Front of a plug-in control unit; 4,000 a year, indoors, V0. Datum: under the middle of the case's front edge; x right, y back, z up, mm. Units repeat every 100.7 × 42.55.

- Case: 95.5 wide, 1 mm sides; windows y 10.8–16, z 20.8–29.2; right side's ear to y −7.5, z 8.6–15.4.
- Connector faces, y −12: 17×26 at (32.1,18.6); 14.9×9.4 at x −32/−17/−2, z 10.3; 7.7×6.1 at x 9.6/17.4, z 8.65.
- Display view 35.5×12.4 at (−18.6,28.8). Keys: 6×15.6 at (5.7,28.8); 6×7.2 at x 13, z 24.6/33. Lamps 3.3×1.3: x −41.3, z 25/32.3.
- Display board: front y −5.2, 2.2 screws at (−41.5,19), (19.8,24).
- Latch knob 8.5×3.8, right end x 45.55, z 36.6, slides 4 left; rod Ø2×28, y −5; on it a spring Ø3.4×9, left end x 21.5.
- Handle: 2 thick, x 43.55, swings out above z 1.8; pin Ø3×7, y −4, z 12; pull 150 N; spring Ø4 runs back from y −5.4 at z 5.8.

So many openings, bosses and ribs in one face call for an injection moulding. PC-ABS V0 is tough enough for snaps. The shell is 95.5 × 41.6 and 12 deep, with a 1.8 face and 1° draft.

It holds on by a tongue at each side with a 0.6 mm barb. As far back as y 0 the tongue is one with the shell's side, so only the 11 mm from there to the barb bend. The snap strains the 1.8 thick tongue by 1.5 × 1.8 × 0.6 / 11² = 1.3%; PC-ABS bears about 2%, and no screws are needed.

Ribs stand on both sides of the 2.6 handle slot and carry the pin together with the case's ear. If only the ear and the inner 1.3 rib worked, the rib would take 98 N, or 25 MPa under the pin.

The latch slot is 12.5 long for the 8.5 knob, so its ends limit travel to 4. Connector openings have 0.3 mm a side. Two bosses, 5 high, set the display board's distance. Holes for rod and pin run across the mould's opening direction and are drilled. The barbs are undercut in that direction, so the mould needs a slide at each side.

The model, in FreeCAD:

```python
"""Controller bezel."""

import math

import FreeCAD as App
import Part
from FreeCAD import Vector

SHEET = 1
GAP = 0.1
MODULE_W = 95.5
BEZEL_H = 41.6
BEZEL_D = 12
HALF = MODULE_W / 2
CARD_T = 1.6
WALL, DRAFT = 1.8, 1  # of mouldings
FACE_BACK = WALL - BEZEL_D
LATCH_Z = 36.6
LATCH_END = HALF - 2.2
LATCH_SLOT = (12.5, 4.2)
HANDLE_X = HALF - 4.2
HANDLE_SLOT = 2.6
PAWL_Y = (-2.5, 0.5)
PIN_D, PIN_L, PIN_BOSS, PIN_EAR, ROD_D, ROD_L, ROD_Y, ROD_END = 3, 7, 9, (7.5, 6.8), 2, 28, -5, HALF - 0.25
SPRING_L = 9
SPRING_X = ROD_END - ROD_L + 2
PIVOT = (HANDLE_X, -4, 12)
THROW_Y = -5.4
HUB_X = (SPRING_X + SPRING_L, HANDLE_X - HANDLE_SLOT / 2)
LAMP = (3.8, 1.8)
LAMP_X = -41.3
CONTROLLER_LAMPS_Z = (25, 32.3)
DISPLAY, DISPLAY_AT, DISPLAY_RECESS = (35.5, 12.4), (-18.6, 28.8), (37, 16)
KEY = (6, 7.2)
KEY_X = (5.7, 13)
KEY_Z = (24.6, 33)
JACK = (17, 24, 26)
JACK_X = 32.1
SIGNAL_BLOCK = (14.9, 13, 9.4)
SIGNAL_X = (-32, -17, -2)
SENSOR_HEADER, SENSOR_X = (7.7, 9, 6.1), (9.6, 17.4)
TONGUE_Z = 25
TONGUE_H = 12
BARB_Y = (11, 15)
BARB_H = 8
CONTROL_Z = 4
DISPLAY_BOARD_Y = FACE_BACK + 5
DISPLAY_HOLES = [(-41.5, 19), (19.8, 24)]
CONTROL_TOP = CONTROL_Z + CARD_T


def rounded(w, h, r, x, y, z):
    """Upright rounded rectangle, centred on x, y, z."""
    a, b = w / 2, h / 2
    c = r * (1 - math.sqrt(0.5))
    outline = [
        (-a + r, -b), (a - r, -b), (a - c, -b + c),
        (a, -b + r), (a, b - r), (a - c, b - c),
        (a - r, b), (-a + r, b), (-a + c, b - c),
        (-a, b - r), (-a, -b + r), (-a + c, -b + c),
    ]
    p = [Vector(x + u, y, z + v) for u, v in outline]
    edges = []
    for i in range(0, 12, 3):
        edges.append(Part.LineSegment(p[i], p[i + 1]).toShape())
        edges.append(Part.Arc(p[i + 1], p[i + 2], p[(i + 3) % 12]).toShape())
    return Part.Wire(edges)


def rounded_block(w, h, r, depth):
    """Rounded block from y = 0 forward, narrowing by the draft."""
    t = depth * math.tan(math.radians(DRAFT))
    back = rounded(w, h, r, 0, 0, BEZEL_H / 2)
    face = rounded(w - 2 * t, h - 2 * t, r - t, 0, -depth, BEZEL_H / 2)
    return Part.makeLoft([back, face], True, True)


def drafted(x, z, w, h, start, end, draft):
    """Block centred on x, z that narrows from y = start to y = end."""
    t = abs(end - start) * math.tan(math.radians(draft))
    f, b = (0, t) if start < end else (t, 0)
    x0, x1, z0, z1 = x - w / 2, x + w / 2, z - h / 2, z + h / 2
    return Part.makeWedge(
        x0 + f, min(start, end), z0 + f, z0 + b, x0 + b,
        x1 - f, max(start, end), z1 - f, z1 - b, x1 - b,
    )


def opening(x, z, w, h):
    """Rectangular opening through the face."""
    return Part.makeBox(w, WALL, h, Vector(x - w / 2, -BEZEL_D, z - h / 2))


PIN_HOLES = [((HALF, ROD_Y, LATCH_Z), ROD_D, ROD_L), ((HALF, *PIVOT[1:]), PIN_D, PIN_L + 1)]


def bezel_shell():
    """Every module's front: a shell with the slots and ribs of its latch and handle."""
    shell = rounded_block(MODULE_W, BEZEL_H, 1.2, BEZEL_D)
    face = min(shell.Faces, key=lambda f: f.CenterOfMass.y)
    shell = shell.makeChamfer(0.4, face.Edges)
    shell = shell.cut(rounded_block(MODULE_W - 3, BEZEL_H - 3, 0.6, -FACE_BACK))
    rib_z = BEZEL_H - 0.8 - 7.2 / 2
    ribs = [
        drafted(SPRING_X - 1.5 / 2, rib_z, 1.5, 7.2, FACE_BACK, 0, DRAFT / 2),
        drafted(HUB_X[1] - 1.3 / 2, PIVOT[2], 1.3, PIN_BOSS, FACE_BACK, 0, DRAFT / 2),
        drafted(HUB_X[1] + HANDLE_SLOT + 2 / 2, PIVOT[2], 2, PIN_BOSS, FACE_BACK, 0, DRAFT / 2),
        # ties the pin's rib to the floor
        drafted(
            HUB_X[1] - 1.3 / 2, 0.8 + (PIVOT[2] - 4) / 2, 1.3, PIVOT[2] - 4, FACE_BACK, THROW_Y - 0.3, DRAFT / 2
        ),
        # boss for the rod
        drafted(LATCH_END + GAP + 1.2 / 2, rib_z, 1.2, 7.2, FACE_BACK, PAWL_Y[0] - 0.3, DRAFT / 2),
    ]
    for rib in ribs:
        shell = shell.fuse(rib)
    latch_slot = opening(LATCH_END - LATCH_SLOT[0] / 2, LATCH_Z, *LATCH_SLOT)
    handle_slot = opening(HANDLE_X, (WALL + LATCH_Z) / 2, HANDLE_SLOT, LATCH_Z - WALL)
    return shell.cut(latch_slot).cut(handle_slot)


def key_openings(play=0):
    w, h = KEY[0] + play, KEY[1] + play
    outlines = [rounded(w, h + KEY_Z[1] - KEY_Z[0], 1.2, KEY_X[0], -BEZEL_D, sum(KEY_Z) / 2)]
    outlines += [rounded(w, h, 1.2, KEY_X[1], -BEZEL_D, z) for z in KEY_Z]
    return [Part.Face(outline).extrude(Vector(0, WALL, 0)) for outline in outlines]


def lamp_opening(x, z):
    r = LAMP[1] / 2
    a = LAMP[0] / 2 - r
    y = -BEZEL_D
    p1, p2 = Vector(x - a, y, z - r), Vector(x + a, y, z - r)
    p3, p4 = Vector(x + a, y, z + r), Vector(x - a, y, z + r)
    outline = Part.Wire(
        [
            Part.LineSegment(p1, p2).toShape(),
            Part.Arc(p2, Vector(x + a + r, y, z), p3).toShape(),
            Part.LineSegment(p3, p4).toShape(),
            Part.Arc(p4, Vector(x - a - r, y, z), p1).toShape(),
        ]
    )
    return Part.Face(outline).extrude(Vector(0, WALL, 0))


bezel = bezel_shell()
inner = HALF - SHEET
for side in (-1, 1):
    bezel = bezel.fuse(
        drafted(side * (inner - 1.8 / 2), TONGUE_Z, 1.8, TONGUE_H, FACE_BACK, BARB_Y[1], DRAFT / 2)
    )
barb_points = [
    (inner - 1, BARB_Y[0]),
    (inner + 0.6, BARB_Y[0]),
    (inner + 0.6, BARB_Y[0] + 1),
    (inner - 0.4, BARB_Y[1]),
    (inner - 1, BARB_Y[1]),
]
barb_outline = Part.makePolygon([Vector(x, y, TONGUE_Z - BARB_H / 2) for x, y in barb_points + barb_points[:1]])
barb = Part.Face(barb_outline).extrude(Vector(0, 0, BARB_H))
bezel = bezel.fuse(barb).fuse(barb.mirror(Vector(0, 0, 0), Vector(1, 0, 0)))

post_h = DISPLAY_BOARD_Y - FACE_BACK
for x, z in DISPLAY_HOLES:
    post = Part.makeCone(
        2.3, 2.3 - post_h * math.tan(math.radians(DRAFT)), post_h, Vector(x, FACE_BACK, z), Vector(0, 1, 0)
    )
    hole = Part.makeCylinder(1.7 / 2, 5.5, Vector(x, DISPLAY_BOARD_Y, z), Vector(0, -1, 0))
    bezel = bezel.fuse(post).cut(hole)

for key_opening in key_openings(0.3):
    bezel = bezel.cut(key_opening)
bezel = bezel.cut(opening(*DISPLAY_AT, *DISPLAY))
for z in CONTROLLER_LAMPS_Z:
    bezel = bezel.cut(lamp_opening(LAMP_X, z))
for (w, _, h), xs in ((JACK, [JACK_X]), (SIGNAL_BLOCK, SIGNAL_X), (SENSOR_HEADER, SENSOR_X)):
    for x in xs:
        bezel = bezel.cut(opening(x, CONTROL_TOP + h / 2, w + 0.6, h + 0.6))

bezel = bezel.cut(drafted(*DISPLAY_AT, *DISPLAY_RECESS, -BEZEL_D, -BEZEL_D + 0.7, 20))
# takes the case's ear
bezel = bezel.cut(
    drafted(inner - 0.2 + 3 / 2, PIVOT[2], 3, PIN_EAR[1] + 0.5, 0, -(PIN_EAR[0] + 0.3), DRAFT)
)
for place, d, depth in PIN_HOLES:
    bezel = bezel.cut(Part.makeCylinder(d / 2, depth, Vector(*place), Vector(-1, 0, 0)))

result = bezel.removeSplitter()
Part.show(result)
```
